- Upper right edge of a robot's tower, running forward as a guard over its turret.
- Datum: the front end; distances run to the rear.
- Uprights, 20 mm square aluminium, meet the underside at 10, 257 and 500 mm.
- Cross tubes of the same size meet the inner face at 10, 277 and 500 mm.
- Mesh covers the outer face, with Ø3.8 eyelets at 32, 152, 312, 420 and 472 mm.
- A stop switch sits over the mesh and shares its last two eyelets. Someone will hit it hard: allow 150 N inward at 446 mm.
- A contest display unit of 80 g lies on top, with Ø3.8 holes at 238 and 356 mm.
- Build rate: two a year.

The slap on the stop switch is the load that counts. It lands between the cross tubes at 277 and 500 mm, 54 mm from the rear one, and bends the rail by 150 x 169 x 54 / 223 = 6.1 N m. Tube of 20 x 20 x 1.5 has 637 mm³, so that is about 10 MPa, low enough for 6063-T6 beside its welds.

One length of 510 mm runs from the guard's nose to the rear upright, so the forward part is carried by an unbroken tube. Both ends are sawn square and finish flush with the end uprights. The rear end stays open at a corner that hands reach, where a sharp sawn edge could cut someone. So the edges of both ends are filed back by 0.3 mm, inside and out, before the tube is welded in.

Everything else screws on with 3.5 mm thread-forming screws. Five Ø2.7 pilots in the outer wall hold the mesh, the last two also the switch, and two in the top wall hold the display unit. Each goes through one wall only.

CAD program (CadQuery, mm):

```python
"""Top rail right.

x points to the robot's left, y to its rear, z up. The origin is on the tube's axis, 152 mm behind the front end, so y is the brief's distance less 152.
"""

import cadquery as cq

PILOT = {2.9: 2.3, 3.5: 2.7}
HAND_BREAK = 0.3  # filed on the sawn edges of both ends, before welding
TUBE, TUBE_WALL = 20, 1.5
HALF = TUBE / 2
RING_Y = 368
GUARD_Y = -142
TOWER_REAR = RING_Y - TUBE
MESH_TOP_SCREWS = (-120, 0, 160, 268, 320)
REFEREE_SCREWS = (86, 204)

RAIL_ENDS = (GUARD_Y - HALF, TOWER_REAR + HALF)

mesh_holes = (
    cq.Workplane("YZ")
    .pushPoints([(y, 0) for y in MESH_TOP_SCREWS])
    .circle(PILOT[3.5] / 2)
    .extrude(-HALF)
)
referee_holes = (
    cq.Workplane("XY")
    .pushPoints([(0, y) for y in REFEREE_SCREWS])
    .circle(PILOT[3.5] / 2)
    .extrude(HALF)
)

rail = (
    cq.Workplane("XZ", origin=(0, RAIL_ENDS[0], 0))
    .rect(TUBE, TUBE)
    .rect(TUBE - 2 * TUBE_WALL, TUBE - 2 * TUBE_WALL)
    .extrude(RAIL_ENDS[0] - RAIL_ENDS[1])
    .faces("<Y or >Y")
    .edges()
    .chamfer(HAND_BREAK)
    .cut(mesh_holes)
    .cut(referee_holes)
)

result = rail
```
